The user's right shoe, up to 105 mm wide and 300 mm long, stands on this plate at the end of a powered leg. Heights are from its underside, lengths from the ankle axis, which lies 72 mm up. An upright piece meets it on the outer side, at a flat face 61 mm from the foot's centre line, with M6 threads 26 and 41 mm up and two 8 mm dowels 34 mm up, 22 mm ahead and behind. Two 15 mm straps cross the shoe, 54 and 135 mm ahead. Film sensors lie underneath, and their leads must come up about 37 mm ahead on the outer side. In the swing it lifts a limp leg, 59 N; standing, up to 883 N passes straight to the floor. Each step lands on the plate's heel edge and leaves over its toe edge. Make 50 a year.

The floor backs the plate when the user stands flat. The swinging leg bends it little: 59 N × 61 mm = 3.6 N m at the tab, or 9 MPa.

Tipped on its toe, it bears more. Say all 883 N stands halfway between toe edge and ankle, 108 mm from each. Half of it, 442 N, then hangs on the tab: 442 N × 61 mm = 27 N m, or 66 MPa. The plate itself takes 442 N × 108 mm = 48 N m, or 95 MPa across the 84 mm left between the notches. 5052 in the H32 temper yields at about 190 MPa, so it holds. Landing on the heel, with its shorter lever, bends the plate less.

I cut it from 6 mm 5052, an aluminium that bends well, and turn everything up from the one sheet. The tab for the upright is 68 mm wide and 50 mm high. Four strap lugs, 28 mm wide and 33 mm high, have 18 × 6 mm slots. All bends have a 9 mm inside radius, and 110 mm stays free between the flanges above them. Down at the sole the bends leave only 92 mm flat, so on the bare plate a square-edged sole 105 mm wide rides up on them by 2.8 mm. I therefore have a firm rubber mat glued on between them, 3 mm thick, 92 mm wide and cut to the plate's round toe and heel. It holds the sole 0.2 mm clear of the bends, so the shoe stands level. The mat is a piece of its own, cut from sheet, and the model shows the plate alone.

Notches beside each flange, 6 mm wide and 19 mm deep, keep the bends from tearing the edge. The one ahead of the tab also lets the sensor leads up. The mat would cover the inner 4 mm of it, so its edge has a nick there, 6 mm wide and 4 mm deep.

The plate is 122 mm wide and 317 mm long, with round toe and heel. The tab's holes are drilled after bending, and the dowel holes are reamed through the upright.

The model, in CadQuery:

```python
"""Foot plate right."""

import math
import cadquery as cq

SIDES = (1, -1)
CLEAR = {3: 3.4, 4: 4.5, 5: 5.5, 6: 6.6, 8: 9, 10: 11}
HIP_Z = 870
THIGH = 370
SHANK = 420
UPRIGHT_SCREWS = (-31, -46)
ANKLE_DOWEL_D = 8
FOOT_DOWELS = [(-22, -38), (22, -38)]
FOOT_W = 122
FOOT_HEEL = 101
FOOT_TOE = -216
FOOT_T = 6
FOOT_Z = 8
FOOT_BEND = 9
FOOT_LUGS, FOOT_LUG_W, FOOT_LUG_H, FOOT_TAB_W, FOOT_TAB_H = (-54, -135), 28, 33, 68, 50
ANKLE_Z = HIP_Z - THIGH - SHANK


def foot_blank():
    right = [(FOOT_W / 2, FOOT_TOE), (FOOT_W / 2, 42), (FOOT_W / 2 - 9, FOOT_HEEL)]
    left = [(-x, y) for x, y in reversed(right)]
    return (
        cq.Workplane("XY")
        .polyline(right + left)
        .close()
        .extrude(FOOT_T)
        .edges("|Z").edges(">X or <X").edges(">Y").fillet(100)
        .edges("|Z").edges(">Y").fillet(48)
        .edges("|Z").edges("<Y").fillet(58)
    )


def flange(s, y, width, height):
    """A bend and its upright, on side s of the plate."""
    outer = FOOT_W / 2
    inner = outer - FOOT_T
    root = inner - FOOT_BEND
    top = FOOT_T + FOOT_BEND  # the bend ends here

    def middle(radius):
        return s * (root + radius * math.sin(math.pi / 4)), top - radius * math.cos(math.pi / 4)

    return (
        cq.Workplane("XZ", origin=(0, y, 0))
        .moveTo(s * root, 0)
        .threePointArc(middle(FOOT_BEND + FOOT_T), (s * outer, top))
        .lineTo(s * outer, height)
        .lineTo(s * inner, height)
        .lineTo(s * inner, top)
        .threePointArc(middle(FOOT_BEND), (s * root, FOOT_T))
        .close()
        .extrude(width / 2, both=True)
        .edges("|X and >Z")
        .fillet(4)
    )


def make_foot_plate_left():
    """Four strap lugs and the tab for the upright are bent up from it."""
    root = FOOT_W / 2 - FOOT_T - FOOT_BEND  # the bends begin here; a 3 mm rubber mat, a piece of its own, is glued on between them
    flanges = [(s, y, FOOT_LUG_W, FOOT_LUG_H) for s in SIDES for y in FOOT_LUGS] + [(1, 0, FOOT_TAB_W, FOOT_TAB_H)]
    plate = foot_blank()
    relief = cq.Workplane("XY").box(24, FOOT_T, FOOT_T).edges("|Z").fillet(1.9)
    for s, y, width, height in flanges:
        notch = cq.Workplane("XY").box(FOOT_W - root, width, FOOT_T)
        plate = plate.cut(notch.translate((s * (FOOT_W + root) / 2, y, FOOT_T / 2)))
        for k in SIDES:
            plate = plate.cut(relief.translate((s * (root + 8), y + k * (width + FOOT_T) / 2, FOOT_T / 2)))
        plate = plate.union(flange(s, y, width, height))
        if y:
            slot = cq.Workplane("XY").box(FOOT_T, width - 10, FOOT_T).edges("|X").fillet(1.9)
            plate = plate.cut(slot.translate((s * (FOOT_W - FOOT_T) / 2, y, height - 1.5 * FOOT_T)))
    tab = cq.Workplane("YZ", origin=(FOOT_W / 2 - FOOT_T, 0, 0))
    screws = tab.pushPoints([(0, ANKLE_Z + z - FOOT_Z) for z in UPRIGHT_SCREWS]).circle(CLEAR[6] / 2).extrude(FOOT_T)
    dowels = tab.pushPoints([(y, ANKLE_Z + z - FOOT_Z) for y, z in FOOT_DOWELS]).circle(ANKLE_DOWEL_D / 2).extrude(FOOT_T)
    return plate.cut(screws).cut(dowels)


result = make_foot_plate_left().mirror("YZ")
```
